- The back half of the narrow waist cover on a standing robot. It is fitted after the front half and comes off for service from behind.
- Datum: x from the middle plane, y backwards from the robot's axis, z from the floor, in mm.
- Outer form: half width 126, 103 and 89 at z 865, 915 and 970; back at y 67, 51 and 54.
- Meets the front half on the plane y = 8 − 0.055z. The skirt ends below it at z = 834 + 0.3y; the chest begins above it at z = 972 + 0.6y.
- Frame: four steel tabs with M4 threads, their rear faces at (±27, 34, 875) and (±27, 16, 930).
- Visible and wiped daily. The long seams must stay flush when a hand presses on them.
- 1,000 a year for five years.

Five thousand covers justify a mould, and a mould can form the screw seats and seam joints in the same shot. I choose ABS with a 3.5 mm wall, painted.

The tabs lie well under the skin, so four sunk wells reach in to them. Each is 9.4 mm across at its floor, room for an M4 head. The floor is 2.5 mm thick with a 4.6 mm hole, and sits directly on the tab. The screws then clamp plastic against steel and don't bend the skin.

Half laps keep each side seam flush. This half has a tongue in the middle and rebates above and below it, so the front edge can slip neither inwards nor outwards. The edge stops 0.25 mm short of the parting plane and 0.5 mm short of the skirt and chest seams, which leaves room for paint and scatter. Wells and laps all lie along the backward pull, so the mould needs no slides.

The model, in CadQuery:

```python
"""Waist rear."""

import math
import cadquery as cq

BODY_WALL = 3.5
DRAFT = 1
SEAM, TIER_SEAM = 0.25, 0.5  # each shell stops this short of its parting, and of its seam with the tier above or below
LAP, LAP_PLAY = 4, 0.2  # half laps between front and rear shells
WELL_FLOOR = 2.5
BODY_ROWS = ((135, 273, -275, 274, 2), (180, 262, -269, 260, 2), (263, 236, -256, 228, 2), (340, 218, -245, 202, 2), (422, 203, -234, 180, 2),
             (546, 184, -213, 152, 2), (680, 165, -188, 124, 2), (750, 155, -174, 109, 2), (820, 141, -157, 87, 2), (865, 126, -146, 67, 2),
             (915, 103, -135, 51, 2), (970, 89, -128, 54, 2), (1045, 104, -127, 87, 2), (1103, 119, -124, 113, 2.1), (1170, 137, -109, 140, 2.2),
             (1228, 145, -84, 156, 2.2), (1272, 128, -59, 144, 2.2), (1296, 105, -46, 124, 2.1), (1308, 78, -36, 98, 2))
HIP_PARTING = (8, -0.055)
HIP_SEAM = (834, 0.3)
WAIST_SEAM = (972, 0.6)
WAIST_LAPS = (828, 865, 902, 939)
WAIST_REAR_FIX = ((27, 34, 875), (27, 16, 930))
SPAN = (770, 1030)
SIDES = (1, -1)  # the robot's left (+x) and right


def tan(degrees):
    return math.tan(math.radians(degrees))


def faired(rows):
    """Many rows on curves that pass through the given ones and never overshoot them."""
    pairs = list(zip(rows, rows[1:]))
    steps = [math.hypot(b[0] - a[0], max(abs(v - u) for u, v in zip(a[1:4], b[1:4]))) for a, b in pairs]
    rates = [[(v - u) / h for u, v in zip(a, b)] for (a, b), h in zip(pairs, steps)]
    slopes = [rates[0], *([2 * p * q / (p + q) if p * q > 0 else 0 for p, q in zip(a, b)] for a, b in zip(rates, rates[1:])), rates[-1]]
    out = []
    for k, h in enumerate(steps):
        count = math.ceil(4 * h)
        for t in (i / count for i in range(count)):
            out.append([(1 + 2 * t) * (1 - t) ** 2 * a + t * (1 - t) ** 2 * h * p + t * t * (3 - 2 * t) * b + t * t * (t - 1) * h * q
                        for a, b, p, q in zip(rows[k], rows[k + 1], slopes[k], slopes[k + 1])])
    return out + [list(rows[-1])]


FINE_ROWS = faired(BODY_ROWS)


def row_at(x, wall=0):
    """The row (x, half width, low, high, fullness) at x, of the skin or of the face that lies wall under it."""
    fine = FINE_ROWS
    k = min(max(sum(r[0] < x for r in fine), 1), len(fine) - 1)
    t = (x - fine[k - 1][0]) / (fine[k][0] - fine[k - 1][0])
    row = [a + t * (b - a) for a, b in zip(fine[k - 1], fine[k])]
    near = [(r, math.sqrt(max(wall ** 2 - (r[0] - x) ** 2, 0))) for r in [row, *fine] if abs(r[0] - x) <= wall + 1e-6]
    return x, min(r[1] - d for r, d in near), max(r[2] + d for r, d in near), min(r[3] - d for r, d in near), row[4]


def parting(z):
    return HIP_PARTING[0] + HIP_PARTING[1] * z


def height(z, x, wall=0):
    """Where the skin, or the face wall under it, lies behind the point x, z."""
    _, half, _, high, power = row_at(z, wall)
    return parting(z) + (high - parting(z)) * (1 - abs(x / half) ** power) ** (1 / power)


def section(z, wall):
    """The rear half of a superellipse across Z that is widest at the parting."""
    _, half, _, high, power = row_at(z, wall)
    mid = parting(z)
    turns = [k * math.pi / 400 for k in range(401)]
    fine = [(half * math.copysign(abs(math.cos(t)) ** (2 / power), math.cos(t)), mid + (high - mid) * round(math.sin(t), 9) ** (2 / power)) for t in turns]
    run = [0]
    for a, b in zip(fine, fine[1:]):
        run.append(run[-1] + math.dist(a, b))
    points = [fine[0]]
    for k in range(1, 14):
        s = run[-1] * k / 14
        i = sum(r <= s for r in run) - 1
        points.append([u + (v - u) * (s - run[i]) / (run[i + 1] - run[i]) for u, v in zip(fine[i], fine[i + 1])])
    points.append(fine[-1])
    ways = [cq.Vector(0, way * run[-1] / 14, 0) for way in (1, -1)]
    curve = cq.Edge.makeSpline([cq.Vector(x, y, z) for x, y in points], tangents=ways, parameters=list(range(15)), scale=False)
    return cq.Wire.assembleEdges([curve, cq.Edge.makeLine(cq.Vector(-half, mid, z), cq.Vector(half, mid, z))])


def body(wall=0):
    """The solid inside the skin, or inside the face wall under it, over the span."""
    first, last = SPAN
    run = [first, *(r[0] for r in FINE_ROWS if first < r[0] < last), last]
    a, b = first - bool(wall), last + bool(wall)
    count = min(max(len(run) // 32, 12), 40)
    stations = [a + (run[round(k * (len(run) - 1) / count)] - first) * (b - a) / (last - first) for k in range(count + 1)]
    return cq.Workplane(obj=cq.Solid.makeLoft([section(z, wall) for z in stations]))


def beyond(point, normal, gap=0):
    """All that lies past a plane, beginning gap before it."""
    origin = cq.Vector(*point) - cq.Vector(*normal).normalized() * gap
    return cq.Workplane(cq.Plane(origin, (1, 0, 0), normal)).rect(4000, 4000).extrude(2000)


def past_seam(seam, up):
    """What lies above (up = 1) or below a slanted seam."""
    return beyond((0, 0, seam[0]), (0, -up * seam[1], up), TIER_SEAM)


def pin(x, y, z, length, d):
    """A round pin along y that is d across at its start and widens by the draft."""
    return cq.Solid.makeCone(d / 2, d / 2 + length * tan(DRAFT), length, cq.Vector(x, y, z), cq.Vector(0, 1, 0))


def strip(side, start, end, *outlines):
    """A strip along the seam, lofted between outlines (lift, depth under the skin, depth under the skin)."""
    def outline(lift, *depths):
        heights = [start + (end - start) * k / 10 for k in range(11)]
        a, b = ([cq.Vector(side * row_at(z, depth)[1], parting(z) + lift, z) for z in heights] for depth in depths)
        return cq.Wire.assembleEdges([cq.Edge.makeSpline(a), cq.Edge.makeLine(a[-1], b[-1]),
                                      cq.Edge.makeSpline(b[::-1]), cq.Edge.makeLine(b[0], a[0])])
    return cq.Solid.makeLoft([outline(*o) for o in outlines], True)


# Half laps along the seam. The tongue changes from front shell to rear shell at each station, so neither edge can pass the other.
lips, rebates = [], []
half = BODY_WALL / 2
for s in SIDES:
    for k, (a, b) in enumerate(zip(WAIST_LAPS, WAIST_LAPS[1:])):
        if k % 2:
            lips.append(strip(s, a + 2, b - 2, (1, half + LAP_PLAY / 2, BODY_WALL - 0.2), (-LAP, half + LAP_PLAY, BODY_WALL - 0.3)))
        else:
            rebates.append(strip(s, a + 1, b - 1, (-1, half - LAP_PLAY / 2, BODY_WALL + 2), (LAP + 0.5, half, BODY_WALL + 2)))

# Sunk wells whose floors take screws from outside
room = body(BODY_WALL)
wells = []
for x, y, z in [(s * x, y, z) for x, y, z in WAIST_REAR_FIX for s in SIDES]:
    length = abs(height(z, x, BODY_WALL) - y)
    room = room.cut(pin(x, y, z, length + 18, 9.4 + 3.6))
    wells += [pin(x, y + WELL_FLOOR, z, length + 18, 9.4), pin(x, y - 1, z, WELL_FLOOR + 2, 4.6)]

result = (
    body()
    .cut(beyond((0, HIP_PARTING[0], 0), (0, -1, HIP_PARTING[1]), SEAM))
    .cut(past_seam(WAIST_SEAM, 1))
)
for rebate in rebates:
    result = result.cut(rebate)
result = result.cut(room).cut(past_seam(HIP_SEAM, -1))
for well in wells:
    result = result.cut(well)
for lip in lips:
    result = result.union(lip)
```
